The back of a toy loader needs a guard that keeps chair legs off the suspension and leads between its rear wheels.

Datum: the rear beam's top face, midway between its two 3.4 mm holes at y = ±12; x points backward.
- Beam: x = -12 to 12. Masts stand on it from |y| = 30.
- Suspension shaft across at x = 24.5: its spacer tube lies 0.3 mm below the datum plane. From |y| = 22.3 outward, moving hubs rise above that plane.
- Struts and their lugs: |y| over 33, back to x = 77.
- Wheels: inner faces at |y| = 57.5, rearmost point x = 123.
- Two motor leads rise at x = 16.5, y = ±11.8.
- Reach at least 100 mm back. A child may push or lift with 10 N at the rear edge.
- 30,000 a year.

The moving hubs leave 44.6 mm for the neck. M3 screws in the 3.4 mm holes of guard and beam let each hole sit 0.4 mm off. As the holes are only 24 mm apart, the guard can also sit askew, with its neck up to 0.9 mm off centre at the shaft. A 44 mm neck, with 0.3 mm beside each hub, could then bear on a hub and stiffen the suspension, and 43 mm would still leave only 0.8 mm. So the neck is 42 mm wide, which leaves 1.3 mm.

Behind the struts it opens into a round head of 46 mm radius that ends at x = 110, with a 5 mm rim. Left plain, the head's front corners at x = 82 would be sharp 67° points within reach of a child who lifts the loader here. They have a radius of 1.2 mm at the plate, of which the rim's draft leaves 1 mm at its top.

The leads need a window, 10 × 32 mm, which leaves only two 5 mm strips of the 1.8 mm plate. With 10 N at a lever of 97 mm, flat strips would see about 180 MPa and break. An upright rib along each edge, 11 mm high at this point, brings it down to about 8 MPa. The ribs stand on top because the shaft's tube is only 0.3 mm below. They fall toward the rear, as the bending does. Two cross ribs stiffen the plate beside the screws.

Plate, rim and ribs come out of one simple ABS mould, with all ribs drawn the same way.

The part in build123d (millimetres):

```python
"""Rear guard. The datum lies at x = 40 here, so x is 40 mm more than in the brief; z = 0 is the beam's top face."""

import math
from build123d import *

DRAFT = 1.0
M3_CLEAR = 3.4
BAR_W = 24
BEAM_X = 40
GUARD_SCREW_Y = 12
GUARD_T, GUARD_X, GUARD_R, GUARD_NECK, GUARD_HEAD, GUARD_RIM, GUARD_EDGE = 1.8, 104, 46, 21, 122, 5, 11
GUARD_ROUND = 1.2  # the rim's draft leaves 1 mm of it at the top
SWING_X = 64.5


def outline(corners):
    """A face through corners (x, y) or (x, y, radius)."""
    if sum(a[0] * b[1] - a[1] * b[0] for a, b in zip(corners, [*corners[1:], corners[0]])) < 0:
        corners = corners[::-1]
    points, turns = [Vector(c[0], c[1]) for c in corners], []
    for k, (p, corner) in enumerate(zip(points, corners)):
        r = corner[2] if len(corner) > 2 else 0
        a, b = (points[k - 1] - p).normalized(), (points[(k + 1) % len(points)] - p).normalized()
        half = math.acos(max(-1, min(1, a.dot(b)))) / 2
        turns.append((p + a * (r / math.tan(half)), p + (a + b).normalized() * (r / math.sin(half) - r), p + b * (r / math.tan(half))) if r else (p,))
    edges = [Edge.make_three_point_arc(*t) for t in turns if len(t) == 3]
    edges += [Edge.make_line(s[-1], t[0]) for s, t in zip(turns, turns[1:] + turns[:1]) if (s[-1] - t[0]).length > 1e-5]
    face = Face(Wire(edges))
    return face if face.normal_at().Z > 0 else -face


def oblong(x0, x1, y0, y1, r=0):
    return [(x0, y0, r), (x1, y0, r), (x1, y1, r), (x0, y1, r)]


def prism(corners, z0, z1, mode=Mode.ADD, taper=DRAFT, on=Plane.XY):
    """Extrudes an outline from z0, narrowing toward z1."""
    face = on * Pos(Z=z0) * (corners if isinstance(corners, Face) else outline(corners))
    return extrude(face if z1 > z0 else -face, abs(z1 - z0), taper=taper, mode=mode)


def cut(corners, z0, z1, taper=0, on=Plane.XY):
    return prism(corners, z0, z1, Mode.SUBTRACT, taper, on)


def bosses(spots, d, z0, z1, mode=Mode.ADD, taper=DRAFT, on=Plane.XY):
    """Round bosses, d across at z0 and narrowing toward z1."""
    high, foot = abs(z1 - z0), (Align.CENTER, Align.CENTER, Align.MIN)
    with Locations(*(on.location * Location((*p, z0), (0 if z1 > z0 else 180, 0, 0)) for p in spots)):
        if taper:
            return Cone(d / 2, d / 2 - high * math.tan(math.radians(taper)), high, align=foot, mode=mode)
        return Cylinder(d / 2, high, align=foot, mode=mode)


def holes(spots, d, z0, z1, taper=0, on=Plane.XY):
    return bosses(spots, d, z0, z1, Mode.SUBTRACT, taper, on)


def guard_head():
    """Three arcs round the head behind the struts: a rounded corner, the circle about the guard's centre, and the other corner."""
    x, far = GUARD_HEAD + GUARD_ROUND, GUARD_R / (GUARD_R - GUARD_ROUND)
    y = math.sqrt((GUARD_R - GUARD_ROUND) ** 2 - (x - GUARD_X) ** 2)
    ends = [(GUARD_X + (x - GUARD_X) * far, s * y * far) for s in (-1, 1)]
    corners = [((GUARD_HEAD, s * y), (x, s * (y + GUARD_ROUND)), end) for s, end in zip((-1, 1), ends)]
    return corners[0], (ends[0], (GUARD_X + GUARD_R, 0), ends[1]), corners[1]


head = guard_head()
front = head[0][0], head[2][0]
with BuildPart() as part:
    with BuildSketch():
        with BuildLine():
            for arc in head:
                ThreePointArc(*arc)
            Polyline(front[1], (GUARD_HEAD, GUARD_NECK), (BEAM_X - 9, GUARD_NECK), (BEAM_X - 9, -GUARD_NECK), (GUARD_HEAD, -GUARD_NECK), front[0])
        make_face()
    extrude(amount=GUARD_T)
    with BuildSketch(Plane.XY.offset(GUARD_T)):
        with BuildLine():
            for arc in head:
                ThreePointArc(*arc)
            Line(*front)
        make_face()
    extrude(amount=GUARD_RIM, taper=2)
    holes([(GUARD_X, 0)], 2 * GUARD_R - 3.65, GUARD_T + GUARD_RIM, GUARD_T, taper=2)  # leaves a rim 2 mm thick at its foot
    with BuildPart():  # stiffening edges, deepest over the swing shaft, and ribs beside the screws
        for s in (-1, 1):
            prism(oblong(BEAM_X - 7, GUARD_X + 37, s * (GUARD_NECK - 2.3), s * (GUARD_NECK - 0.3)), GUARD_T, GUARD_T + GUARD_EDGE)
            prism(oblong(BEAM_X + s * 4.4, BEAM_X + s * 6, 1 - GUARD_NECK, GUARD_NECK - 1), GUARD_T, GUARD_T + 6)
        side = [(BEAM_X - 8, 0), (BEAM_X - 8, 8), (SWING_X - 12, GUARD_T + GUARD_EDGE + 0.5), (SWING_X + 3, GUARD_T + GUARD_EDGE + 0.5), (GUARD_X + 38, 4), (GUARD_X + 38, 0)]
        prism(side, -GUARD_R, GUARD_R, Mode.INTERSECT, 0, Plane.XZ)
    cut(oblong(BEAM_X + BAR_W / 2 + 0.5, SWING_X - 2, -16, 16, 3), 0, GUARD_T)  # way for the rear leads
    holes([(BEAM_X, s * GUARD_SCREW_Y) for s in (-1, 1)], M3_CLEAR, 0, GUARD_T)

result = part.part
```
